Two parallel plates in a finger mechanism stand 8 mm apart. A post between them spaces them and lets a flat link swing.

1. An M1.6 countersunk screw comes through each plate on the post's axis and reaches 2.5 mm into the gap.
2. The link is 1.5 mm thick with a 3.2 mm bore.
3. The same post serves two places. In one the link runs midway between the plates; in the other its middle is 1.6 mm off centre.
4. Two loose rings are available for each post: bore 3.2 mm, outside 4.5 mm, length 1.55 mm.
5. End play of the link: 0.1 to 0.4 mm.
6. Worst load: 80 N across the post, at the off-centre place.

800 a year, for indoor use.

One post for two link positions means that the loose rings, not the post, must decide where the link runs. So the post has a single shoulder, 4.5 mm across and 3.15 mm long, and the remaining 4.85 mm is a journal of 3.15 mm. Both rings beyond the link put it midway. One ring on each side puts it 1.6 mm off. Either way rings and link fill 4.6 mm, which leaves 0.25 mm of end play.

I turn it from C360 brass and tap it M1.6 right through, so one tapping serves both screws. A 0.3 mm chamfer helps the rings on.

Taken as a beam on its ends, the post sees 80 x 5.6 x 2.4 / 8 = 134 N mm. The drilled journal has a section modulus of 2.9 mm³, so the stress is 47 MPa. The link presses on it with 80 / (3.15 x 1.5) = 17 MPa.

CAD program (OpenSCAD, mm):

```openscad
// Pivot post.

$fn = 96;

CHEEK_GAP = 8;
SMALL_SCREW = 1.6;
SPACER_D = 4.5;
JOURNAL_D = 3.15;
SHOULDER_L = 3.15;
EDGE = 0.3;

// half section (radius, z)
POST_PROFILE = [
    [SMALL_SCREW / 2, CHEEK_GAP],
    [JOURNAL_D / 2 - EDGE, CHEEK_GAP],
    [JOURNAL_D / 2, CHEEK_GAP - EDGE],
    [JOURNAL_D / 2, SHOULDER_L],
    [SPACER_D / 2, SHOULDER_L],
    [SPACER_D / 2, 0],
    [SMALL_SCREW / 2, 0]
];

rotate_extrude()
    polygon(POST_PROFILE);
```
